- Fixed guide in which a mower's cutter motor, in its cup, slides up and down by 40 mm without turning.
- Datum: cutter axis, and the tops of four chassis bosses for 4.2 mm screws, at 45° on a 120 mm circle.
- Cup: straight, 63.2 mm across. At its highest it spans z -27 to +58.8. It may tilt by 1° at most, at any height.
- The cup's pin has a 7 mm head, 31.6 to 38.1 mm from the axis, facing backward. Its centre travels from z +52.3 to +12.3.
- A cam drum of 71.4 mm bore turns round the guide and stands on it at z +3.
- Below, a bellows leaves a radius of 36 mm, down to z -26. Its rubber flange, out to a radius of 53 mm, must be clamped against a rim at z -1.2.
- Loads: 10 N of cutter weight, 0.17 N m of motor torque. Silicone grease.
- One per mower, 40,000 a year.

The cup is straight, but a moulded bore needs draft, and the tilt limit leaves little to give away. Two cores therefore meet in a waist 16.8 mm above the bosses, where the bore is 63.65 mm, and it opens 0.55° both ways from there.

Left like that, the foot would be 0.8 mm wider. So the upper core reaches down and forms four lands, 10 mm wide, that are tightest at the foot, 40 mm below the waist. With 0.45 mm of play over those 40 mm, and a little more between two lands, the cup tilts by about 0.7°. It touches both places even at its lowest.

A 7.3 mm slot, open at the top, holds the pin's head and takes the motor's torque, about 5 N. The 3 mm flange does three jobs: it clamps the bellows from above, carries the cam, and has four ears for the screws. Glass-filled PA6 is stiff and slides well enough with grease.

CAD program (CadQuery, mm):

```python
"""Cup guide. z counts from the lawn, so the brief's datum, the tops of the bosses, lies at GUIDE_Z; y points backward."""

import math
import cadquery as cq

CUT_HIGH = 60
CUT_LOW = 20
CUP_TOP_Z = 166
CUP_R = 31.6
GUIDE_FOOT_Z, GUIDE_Z, GUIDE_R, GUIDE_SCREW_R = 84, 107.2, 35.3, 60
WELL_R = 49
GUIDE_BORE, GUIDE_WAIST_Z, LAND_W = 2 * CUP_R + 0.45, 124, 10  # the straight cup runs in the guide's waist, and on four lands at its foot
GUIDE_CORNER_R = 1.2  # on both sides of the guide's flange; the cam's foot is chamfered to clear it
SHUT_OFF = 3.5  # degrees of draft at the sides of the lands, where steel shuts on steel
PIN_Z = 159.5
PIN_HEAD_D = 7
CAM_Z = GUIDE_Z + 3


def lean(z0, z1, draft):
    return abs(z1 - z0) * math.tan(math.radians(draft))


def drafted(width, length, x, y, z0, z1, draft=1):
    """A prism that has the outline at z0 and narrows toward z1."""
    by = 2 * lean(z0, z1, draft)
    return (
        cq.Workplane("XY", origin=(x, y, z0))
        .rect(width, length)
        .workplane(offset=z1 - z0)
        .rect(width - by, length - by)
        .loft(ruled=True)
    )


def peg(d, z0, z1, draft):
    """A round peg or hole that has the diameter d at z0 and narrows toward z1."""
    cone = cq.Solid.makeCone(
        d / 2, d / 2 - lean(z0, z1, draft), abs(z1 - z0),
        cq.Vector(0, 0, z0), cq.Vector(0, 0, math.copysign(1, z1 - z0)),
    )
    return cq.Workplane(obj=cone)


CUT_TRAVEL = CUT_HIGH - CUT_LOW
SLOT_Z = PIN_Z - CUT_TRAVEL - PIN_HEAD_D / 2


def land_strips():
    """Where the guide's bore is narrowest lower down than at its waist: four strips down to its foot, and one round the slot. Each with the height at which it ends."""
    places = [*((a, GUIDE_FOOT_Z) for a in range(45, 360, 90)), (90, SLOT_Z)]
    return [
        (drafted(16, LAND_W, CUP_R - 4, 0, z, CUP_TOP_Z, -SHUT_OFF).rotate((0, 0, 0), (0, 0, 1), a), z)
        for a, z in places
    ]


def guide_bore():
    bore = peg(GUIDE_BORE, GUIDE_WAIST_Z, GUIDE_FOOT_Z, -0.55).union(peg(GUIDE_BORE, GUIDE_WAIST_Z, CUP_TOP_Z, -0.55))
    for strip, z in land_strips():
        room = strip.intersect(peg(GUIDE_BORE, z, CUP_TOP_Z, -0.55))
        bore = bore.cut(strip).union(room)
    return bore


def guide_slot():
    """It keeps the cup from turning."""
    return drafted(PIN_HEAD_D + 0.3, 12, 0, GUIDE_R - 2, SLOT_Z, CUP_TOP_Z + 1, -0.55)


flange = (
    cq.Workplane("XY", origin=(0, 0, GUIDE_Z))
    .circle(WELL_R + 4.5)
    .extrude(CAM_Z - GUIDE_Z)
    .polarArray(GUIDE_SCREW_R - 4, 45, 360, 4)
    .slot2D(8 + 12, 12)
    .extrude(CAM_Z - GUIDE_Z)
    .polarArray(GUIDE_SCREW_R, 45, 360, 4)
    .circle(2.25)
    .cutBlind(CAM_Z - GUIDE_Z)
)

guide = (
    flange
    .union(peg(2 * GUIDE_R, GUIDE_Z, GUIDE_FOOT_Z, 0.55))
    .union(peg(2 * GUIDE_R, CAM_Z, CUP_TOP_Z, 0.55))
    .edges()
    .filter(lambda e: e.geomType() == "CIRCLE" and abs(e.radius() - GUIDE_R) < 1e-4)
    .fillet(GUIDE_CORNER_R)
    .cut(guide_bore())
    .cut(peg(GUIDE_BORE + 0.6 + 2 * 1, CUP_TOP_Z, CUP_TOP_Z - 1.1, 45))  # the chamfer of the bore's mouth
    .cut(guide_slot())
)

result = guide
```
